One plate on the opening shaft collects all commands that trip the breaker. Sizes are from the shaft's axis and the mechanism's middle.

- Seat: a flat on the shaft, 4 mm above the axis, with M3 threads 24 mm right, 28 and 63 mm left.
- Shunt and trip plungers, 3 mm thick, push down 10 mm behind the axis, 36 and 69 mm left, with some 90 and 56 N.
- A rod, 40.8 mm right, pushes up 8.5 mm ahead of the axis.
- The closing plunger, 5 mm thick, passes upright 13 mm ahead of the axis, 12 mm left, and must stay clear.
- A return spring hooks in 10.5 mm behind, 36.9 mm right.
- Latch tips rise just behind the axis, 10.3 mm to each side.
- Both frame plates span 42 to 46 mm; the left one holds the shaft's bearing. Its slot, 2.5 to 14.5 mm above the axis, ends 12 mm ahead of the axis at the bottom, 7.5 mm from 9 mm up.

The shaft turns up to 25°. Indoors, 4,000 yearly.

Three commands come from both sides of a frame plate, and one flat piece can take them all. I laser cut it from 1.5 mm DC01 and zinc plate it. It needs no bends, because the shaft's flat already holds it level.

Two paddles reach 13 mm behind the axis, under the plungers, whose far edges are at 11.5 mm. On the right the front edge runs 12 mm ahead of the axis, over the rod. Behind it a 2 mm hole takes the spring's hook.

In the middle, over 26 mm, the rear edge is cut back to 2 mm ahead of the axis, so that the latch tips can rise freely. The front edge there runs 9 mm ahead, 1.5 mm clear of the closing plunger.

The bearing blocks the direct way through the frame. A neck 5.5 mm wide therefore passes through the slot, 12.5 to 18 mm ahead of the axis. At 25° its top corner is 12.6 mm above the axis, still inside the slot. Three 3.2 mm holes take the screws.

The part in build123d (millimetres):

```python
"""Trip plate. On the opening shaft: the rod lifts its front edge, the plungers press its paddles, and its neck passes the frame plate.

x runs to the rear, y to the left and z up. The shaft's axis lies at x = 40, z = 270, the mechanism's middle at y = 0.
"""

from build123d import *

CLOSE_SHAFT = (17, 141)
OPEN_SHAFT = (40, 270)
RELEASE_ARM = 10
TRIP_PLATE_Z, TRIP_PLATE_SCREWS, PADDLE_X, SIDE_SPRING_Y = (274, 275.5), (-24, 28, 63), 53, -36.9
COILS = ((CLOSE_SHAFT[0] + RELEASE_ARM, 12), (OPEN_SHAFT[0] + RELEASE_ARM, 36), (OPEN_SHAFT[0] + RELEASE_ARM, 69))  # closing, shunt, trip
CUT = Mode.SUBTRACT


def outline(*corners, r=0):
    """A polygon through (u, v) or (u, v, radius) corners; r rounds those that name no radius."""
    face = Face(Wire.make_polygon([c[:2] for c in corners]))
    for c in corners:
        if radius := (c[2] if len(c) > 2 else r):
            face = face.fillet_2d(radius, [face.vertices().sort_by_distance((*c[:2], 0))[0]])
    return face


def holes(d, *centres):
    with Locations(*centres):
        Circle(d / 2, mode=CUT)


x, shunt, trip = OPEN_SHAFT[0], COILS[1][1], COILS[2][1]
rear = [(PADDLE_X, -41.5), (PADDLE_X, -32), (x + 4, -30), (x + 4, -16), (x - 2, -13), (x - 2, 13), (x + 4, 16), (PADDLE_X, shunt - 7), (PADDLE_X, shunt + 4), (x - 12.5, 41), (x - 12.5, 49), (PADDLE_X, trip - 7), (PADDLE_X, trip + 3)]
front = [(x - 5, trip + 3), (x - 18, 54), (x - 18, 38), (x - 9, 26), (x - 9, -30), (x - 12, -36), (x - 12, -41.5)]
with BuildPart() as plate:
    with BuildSketch(Plane.XY.offset(TRIP_PLATE_Z[0])):
        add(outline(*rear, *front, r=1))
        holes(3.2, *[(x, y) for y in TRIP_PLATE_SCREWS])
        holes(2, (PADDLE_X - 2.5, SIDE_SPRING_Y))
    extrude(amount=TRIP_PLATE_Z[1] - TRIP_PLATE_Z[0])

result = plate.part
```
